- Holds a 100 W motor in the side of a robot's wrist fork and lets its belt be tensioned.
- Coordinates x, z in the plane of the fork's cheek; the driven axis is at (0, 430).
- Motor: axis at (25.9, 333.4), 100 mm from the driven one. Pilot 30 mm, flange 38 mm square and 5 thick, with clearance holes for M3 on a 45 mm circle at 45°. It hangs inward through the cheek's window.
- Cheek: flat face with M4 threads at (-5, 367) and (42, 367). The window lies below z = 357.
- Room: x ±48.5, z 306 to 390.
- The motor must move 1 mm each way along the line between the axes.
- Belt pull up to 150 N toward the driven axis, 12 mm outside the cheek's face.

Everything here lies in one plane, so the part is a flat plate: 3 mm DC01, laser cut, tapped and zinc plated.

The cheek offers metal only above the window, so the plate hangs from two screws along its upper edge. Their slots are 4.5 mm wide and allow 1 mm each way. They lie at 105°, along the line between the axes, so the belt tightens without the motor wandering sideways.

The belt pulls 12 mm off the plate's seat: 150 × 12 = 1,800 N mm. The weakest section runs through the upper pair of motor threads and the top of the pilot hole, where about 32 mm of width remains. There 32 × 3² / 6 = 48 mm³ gives 38 MPa, far below yield.

Three millimetres also hold six turns of M3, so the motor's screws go straight into the plate from behind and no nuts stand under the belt. The pilot hole has 0.3 mm of play, which a laser cut can keep.

CAD program (CadQuery, mm):

```python
"""J5 motor plate, drawn lying flat: y here is the cheek's z, and the face at z = 3 lies on the cheek."""

import math
import cadquery as cq


def sin(angle):
    return math.sin(math.radians(angle))


def cos(angle):
    return math.cos(math.radians(angle))


def polar(radius, angle, centre=(0, 0)):
    return (centre[0] + radius * cos(angle), centre[1] + radius * sin(angle))


def ring(circle, count, start=0, centre=(0, 0)):
    """Points spaced evenly on a bolt circle."""
    return tuple(polar(circle / 2, start + 360 * k / count, centre) for k in range(count))


def shifted(points, by):
    return tuple((a + by[0], b + by[1]) for a, b in points)


FOREARM = 430
J5_AT = (0, FOREARM)
CLEAR = {3: 3.4, 4: 4.5, 5: 5.5, 6: 6.6, 8: 9, 10: 12}
SERVO_100 = {"circle": 45, "m": 3, "pilot": 30}
TAKE_UP = (1, 1)
J5_CENTRES = 100
J5_LEAN = 15
J5_PLATE = 3
J5_MOTOR_AT = polar(J5_CENTRES, J5_LEAN - 90, J5_AT)
J5_PLATE_SCREWS = ((-5, 367), (42, 367))


def motor_screws(servo, at, turn=0):
    return ring(servo["circle"], 4, 45 + turn, at)


PILOT_PLAY = 0.3  # of a motor's pilot in a laser-cut plate

edge = ((6, 313), (47, 313), (48, 374), (-11, 374), (-11, 360), (6, 348))
slack, tight = TAKE_UP
slot_angle = 90 + J5_LEAN

result = (
    cq.Workplane("XY")
    .polyline(edge)
    .close()
    .extrude(J5_PLATE)
    .edges("|Z")
    .edges("not <Y")
    .fillet(4)
    .edges("|Z")
    .edges("<Y")
    .fillet(3)
    .faces(">Z")
    .workplane(origin=(0, 0, 0))
    .pushPoints([J5_MOTOR_AT])
    .hole(SERVO_100["pilot"] + PILOT_PLAY)
    # slots let the motor slide to tension its belt
    .pushPoints(shifted(J5_PLATE_SCREWS, polar((tight - slack) / 2, slot_angle)))
    .slot2D(slack + tight + CLEAR[4], CLEAR[4], slot_angle)
    .cutThruAll()
    # motor screws: threads, drawn at their major diameter
    .pushPoints(motor_screws(SERVO_100, J5_MOTOR_AT))
    .hole(SERVO_100["m"])
)
```
